- Floor under a 42 kg battery in a field robot; it comes out downward with the battery on it.
- The battery is 260 wide, 480 long and 200 high, and its case may be off by 2 mm.
- Foam pads, 150 x 30 and 6 thick, work best squeezed to 4 mm. One stands at each end.
- Two steel cross tubes, 40 wide, carry the tray from below, 150 mm ahead of and behind its middle.
- Over each tube a 30 mm strap holds the battery down. The straps' legs stand 134 mm from the centre line, and their feet need the tube's bare top.
- Load: 412 N down, and 200 N endways when braking on a slope.
- Fifty a year; damp, with some grit.

I fold it from one 2 mm sheet of S235: a flat floor with an upturned wall at each end. The walls' inner faces are 488 mm apart, which is the battery plus 4 mm of squeezed foam at both ends.

The walls are 38 mm high, enough to back a 30 mm pad. With 200 N acting 20 mm above the floor, the bend sees 4,000 N mm over 150 mm of width, or 40 MPa.

There are no side walls, and the floor is only 240 mm wide. The straps' feet therefore land on the tubes themselves, and the straps hold the sides.

A window of 160 x 200 mm between the tubes saves half a kilogram, and leaves 30 mm of floor before each tube. The tubes are welded on, and the whole is powder coated.

CAD program (build123d, mm):

```python
"""Battery tray."""

from math import radians, tan
from build123d import *

BATTERY, TRAY_T, STRAP_W = (260, 480, 200), 2, 30
SIDE_PAD = (150, STRAP_W, 6)
FOAM_LEFT = 2 / 3
PAD_GAP, TRAY_WALL = FOAM_LEFT * SIDE_PAD[2], 38  # the pads take up the 2 by which a battery's case may be off


def folded(points, thickness):
    """The section of a bent sheet along its centre line; each bend's inside radius is one thickness."""
    corners = [Vector(p) for p in points]
    ways = [(b - a).normalized() for a, b in zip(corners, corners[1:])]
    leads = [0, *(1.5 * thickness * tan(radians(a.get_angle(b)) / 2) for a, b in zip(ways, ways[1:])), 0]
    with BuildSketch() as sketch:
        with BuildLine():
            ends = []
            for half in (thickness / 2, -thickness / 2):
                flats = [(corners[k] + way * leads[k] + Vector(-way.Y, way.X) * half, corners[k + 1] - way * leads[k + 1] + Vector(-way.Y, way.X) * half) for k, way in enumerate(ways)]
                for flat in flats:
                    Line(*flat)
                for way, before, after in zip(ways, flats, flats[1:]):
                    TangentArc(before[1], after[0], tangent=way)
                ends.append((flats[0][0], flats[-1][1]))
            for end in zip(*ends):
                Line(*end)
        make_face()
    face = sketch.sketch.face()
    return face if face.normal_at().Z > 0 else -face


end = BATTERY[1] / 2 + PAD_GAP + TRAY_T / 2
with BuildPart() as part:
    extrude(Plane.YZ * folded([(-end, TRAY_WALL), (-end, TRAY_T / 2), (end, TRAY_T / 2), (end, TRAY_WALL)], TRAY_T), amount=BATTERY[0] / 2 - 10, both=True)
    with BuildSketch():
        RectangleRounded(160, 200, 20)
    extrude(amount=TRAY_T, mode=Mode.SUBTRACT)

result = part.part
```
